A square stepper motor has to carry a round gearhead, and this plate joins them. The gearhead is screwed shut first, from the motor's side; then the whole goes on the motor with screws driven from the front.

Datum: the motor's front face, on the shaft's axis. The motor has a 22 mm pilot, 2 mm high, and four M3 threads on a 31 mm square. Its shaft and gear, 5 mm across, pass through. The gearhead's ring begins at 5 mm: 35.5 mm outside, with a socket 25.0 mm wide and 2 deep. Its four M3 screws lie on a 30.2 mm circle, facing the middles of the square's sides. A thrust washer, 24.6 mm across, must be backed at 6.3 mm. All screw heads are 5.6 × 2.4 mm.

Motor and brake, 490 g, hang on the plate, and it passes 0.45 N m. The room is 48 mm square. 10,000 a year.

Two sets of screws pull in opposite directions through 5 mm of plate, and both faces must stay flat. So the heads are sunk from opposite sides. The motor's screws sit in counterbores 2.5 mm deep at the front, the gearhead's in counterbores 2.8 mm deep at the back, which leaves 2.5 and 2.2 mm under the heads.

A recess of 22.0 mm, 2.2 deep, takes the motor's pilot without touching its end. On the other face a spigot of 24.99 mm, 1.3 high, centres the ring, and its end backs the thrust washer. These two diameters keep the sun gear on the ring's axis, so both are turned after casting. A 9 mm hole lets the gear through and leaves the washer a wide seat.

The load is small, so die-cast A380 is ample and light, and casting gives the outline directly: 42.3 mm square like the motor, corners cut on a 54 mm circle and blended, with 1.5 degrees of draft.

The part in CadQuery (millimetres):

```python
"""Adapter plate."""

import cadquery as cq

LEAD_IN = 0.3
PILOT_PLAY = 0.01
M3_CLEAR = 3.4
M3_COUNTERBORE = 6.0
FRAME = 42.3
NEMA_HOLES = 31.0
PILOT_D = 22.0
CAP_CORNER_D = 54.0
ADAPTER_T, ADAPTER_BLEND_R, ADAPTER_DRAFT = 5.0, 3.0, 1.5
ADAPTER_HOLE_D, RECESS_H = 9.0, 2.2
ADAPTER_SEAT = 2.5
GEAR_SEAT = 2.8
SPIGOT_D = 25.0
SPIGOT_H = 1.3
GEAR_SCREW_CIRCLE = 30.2

adapter_outline = (
    cq.Sketch()
    .rect(FRAME, FRAME)
    .circle(CAP_CORNER_D / 2, mode="i")
    .reset()
    .vertices()
    .fillet(ADAPTER_BLEND_R)
    .reset()
)

plate = cq.Workplane("XY").placeSketch(adapter_outline).extrude(ADAPTER_T, taper=ADAPTER_DRAFT)

# spigot
plate = (
    plate.faces(">Z")
    .workplane(origin=(0, 0, ADAPTER_T))
    .circle((SPIGOT_D - PILOT_PLAY) / 2)
    .extrude(SPIGOT_H)
    .faces(">Z")
    .edges()
    .chamfer(LEAD_IN)
)

# takes the NEMA 17 pilot
plate = (
    plate.faces("<Z")
    .workplane(origin=(0, 0, 0))
    .circle(PILOT_D / 2)
    .cutBlind(-RECESS_H)
    .faces("<Z")
    .edges(cq.selectors.NearestToPointSelector((0, 0, 0)))
    .chamfer(LEAD_IN)
)

plate = plate.faces("<Z").workplane(origin=(0, 0, 0)).hole(ADAPTER_HOLE_D)

# frame screws from the top, gear screws from below
plate = (
    plate.copyWorkplane(cq.Workplane("XY", origin=(0, 0, ADAPTER_T)))
    .rarray(NEMA_HOLES, NEMA_HOLES, 2, 2)
    .cboreHole(M3_CLEAR, M3_COUNTERBORE, ADAPTER_SEAT)
    .faces("<Z")
    .workplane(origin=(0, 0, 0))
    .polarArray(GEAR_SCREW_CIRCLE / 2, 0, 360, 4)
    .cboreHole(M3_CLEAR, M3_COUNTERBORE, GEAR_SEAT)
)

result = plate
```
